- Sets the height of a stop finger on a press brake's back gauge, by hand and without tools.
- Datum: top of the saddle's lower lug, on the spindle's vertical axis. This lug is 15 thick with a hole of 12. The upper lug reaches from 130 to 145 and has a hole of 17.
- Between the lugs runs the finger's carrier, a nut M16 x 2, 30 high. It must travel the whole gap, 100 mm.
- Carrier and finger weigh about 4 kg. The push of the plate goes into the saddle.
- The height must stay as set while the gauge travels at 250 mm/s and stops.
- The spindle may turn, but not shift up or down, and it has to be fitted with both lugs in one piece.
- 40 a year.

The spindle turns in two lugs and moves a nut between them. It is turned from C45 bar in one piece with its knob, and blackened.

Because the lugs can't be opened, it goes in from above. The M16 thread passes the upper hole of 17, and a journal of 11.9 enters the lower hole of 12. The upper journal is 16.9.

The thread covers the full gap of 130, so the carrier can travel from lug to lug. One turn is 2 mm. With a lead angle of 2.5 degrees, against a friction angle of nearly 6 even at 0.1, the thread locks itself and needs no clamp.

The knob is a hexagon, 30 across flats and 20 high, which fingers can grip. It rests on the upper lug. Under the lower lug a cross hole takes a 4 mm pin, which keeps the spindle from lifting and leaves less than 0.2 of play.

CAD program (FreeCAD, mm):

```python
"""Finger spindle."""

import FreeCAD as App
import Part
from FreeCAD import Vector
from math import cos, radians, sin

UP = Vector(0, 0, 1)
RIGHT = Vector(1, 0, 0)


def span(size, middle=0):
    """The two ends of a size about its middle."""
    return middle - size / 2, middle + size / 2


def circle(count, diameter, start=0):
    """Places on a bolt circle."""
    return [(diameter / 2 * cos(a), diameter / 2 * sin(a)) for a in (radians(start + 360 * k / count) for k in range(count))]


SPINDLE = 16
SADDLE_LUG_T = 15
FINGER_LIFT = 50
CARRIER_Z = 5
CARRIER_H = 30
SADDLE_GAP = span(2 * FINGER_LIFT + CARRIER_H, CARRIER_Z)
SADDLE_ZS = (SADDLE_GAP[0] - SADDLE_LUG_T, SADDLE_GAP[1] + SADDLE_LUG_T)
SPINDLE_JOURNALS, SPINDLE_PIN_Z, SPINDLE_KNOB, SPINDLE_KNOB_H = (12, 17), SADDLE_ZS[0] - 2.2, 30, 20


def turned(corners):
    """A half section (radius, z) revolved about the z axis."""
    points = [Vector(r, 0, z) for r, z in corners]
    return Part.Face(Part.makePolygon(points + points[:1])).revolve(Vector(0, 0, 0), UP, 360)


def hexagon(across_flats, ends):
    points = [Vector(x, y, ends[0]) for x, y in circle(6, across_flats / cos(radians(30)))]
    return Part.Face(Part.makePolygon(points + points[:1])).extrude(UP * (ends[1] - ends[0]))


def make_finger_spindle():
    """M16, with a hexagon knob; its thread locks itself, and a pin under the lower lug keeps it in.
    z = 0 lies on the spindle's axis, 60 above the top of the lower lug."""
    (foot, head), shank, tip = (d / 2 - 0.05 for d in SPINDLE_JOURNALS), SPINDLE / 2, SADDLE_ZS[0] - 9
    (low, high), top = SADDLE_GAP, SADDLE_ZS[1]
    spindle = turned([(0, tip), (foot - 1, tip), (foot, tip + 1), (foot, low), (shank, low + 2), (shank, high + 5), (head, high + 6), (head, top), (0, top)])
    knob = hexagon(SPINDLE_KNOB, (top, top + SPINDLE_KNOB_H))
    pin_hole = Part.makeCylinder(4 / 2, SPINDLE, Vector(-shank, 0, SPINDLE_PIN_Z), RIGHT)
    return spindle.fuse(knob).removeSplitter().cut(pin_hole)


result = make_finger_spindle()
Part.show(result)
```
